Three keys and four indicator lamps on an outdoor mower need one piece that passes the finger's push and the light, and keeps rain out. It lies between a circuit board and the cover. Datum: the board's top face is z 0, and x and y start at the keypad's centre.

- Cover: underside at z 4, 3 mm thick, with a 0.3 mm film on top.
- Key holes: ovals 11.5 mm along y and 7.5 mm along x, at x 0, y -11.5, 12 and 26.5.
- Lamp holes: Ø3.9 at x -5 and 3, y -32 and -24.
- Board: x -13 to 8, y ±52, with screws at y ±47. Its switches sit under the keys and are less than 1.8 mm high.
- After assembly, resin is poured round the board from behind and may creep past its edge. It must not reach the switches.

We need 20,000 a year.

One translucent TPE moulding does all three jobs: soft enough to press, clear enough for the lamps, and of a grade that takes adhesive.

The mat is a shallow box, 19 × 78 mm and 4 mm high, which fills the space between board and cover. Its 1.4 mm rim stands on the board and is bonded under the cover. That closes the holes to rain from above. Resin that creeps past the board's edge needs more: the rim is just as high as the space, 4.0 mm, so nothing squeezes it on the board, and a rim moulded 0.1 mm low would by itself leave a gap of 0.1 mm. The rim's foot therefore gets an unbroken 1 mm bead of adhesive just before the board is screwed on, and the bead cures before the resin is poured. Such a gap takes 1.4 × 0.1 = 0.14 mm² of the bead's section of 0.79 mm²; the rest swells out along both sides of the rim.

The roof is 1.2 mm thick and flexes round each key. The keys are 11 × 7 mm, 0.25 mm clear of their holes all round, and rise to z 8.2, so a finger feels them 0.9 mm above the film. Below each one a Ø3 plunger ends 1.8 mm above the board, over the switch. The lamp windows are solid plugs of Ø3.4, with their top edges rounded like the keys.

The model, in CadQuery:

```python
"""Key mat. Keys and lamp windows; its rim is bonded under the cover, and stands on the keypad board in an unbroken bead of adhesive. z = 0 is the board's top."""

import cadquery as cq

SKIN = 3.0  # thickness of the cover
KEYPAD_X = 40
KEYPAD_W = 82
KEYS_Y, KEY_L, KEY_W = (-11.5, 12, 26.5), 11, 7
LAMPS, LAMP_D = [(-5, -32), (3, -32), (-5, -24), (3, -24)], 3.4
MAT_T = 1.2
MAT_H = 4.0
KEY_BOARD_L = 21
KEY_BOARD_X = 37.5


def oblong(x, length, width, r):
    return cq.Sketch().push([(x, 0)]).rect(length, width).reset().vertices().fillet(r).reset()


def mat_outline(inset=0.0):
    return oblong(KEY_BOARD_X - KEYPAD_X + 0.5, KEY_BOARD_L - 2 - 2 * inset, KEYPAD_W - 4 - 2 * inset, 3 - inset)


def key_holes(z0, z1):
    """Three oval keys and four lamps, about the keypad's centre."""
    plane = cq.Workplane("XY", origin=(0, 0, z0))
    keys = plane.pushPoints([(0, y) for y in KEYS_Y]).slot2D(KEY_L, KEY_W, 90).extrude(z1 - z0)
    lamps = plane.pushPoints(LAMPS).circle(LAMP_D / 2).extrude(z1 - z0)
    return keys.union(lamps)


cavity = cq.Workplane("XY").placeSketch(mat_outline(1.4)).extrude(MAT_H - MAT_T, taper=1)
nibs = (
    cq.Workplane("XY", origin=(0, 0, 1.8))
    .pushPoints([(0, y) for y in KEYS_Y])
    .circle(3 / 2)
    .extrude(MAT_H - MAT_T - 1.8)
)

mat = (
    cq.Workplane("XY")
    .placeSketch(mat_outline())
    .extrude(MAT_H, taper=1)
    .cut(cavity)
    .union(key_holes(MAT_H, MAT_H + SKIN + 1.2))
    .faces(">Z")
    .edges()
    .fillet(0.6)
    .union(nibs)
)

result = mat
```
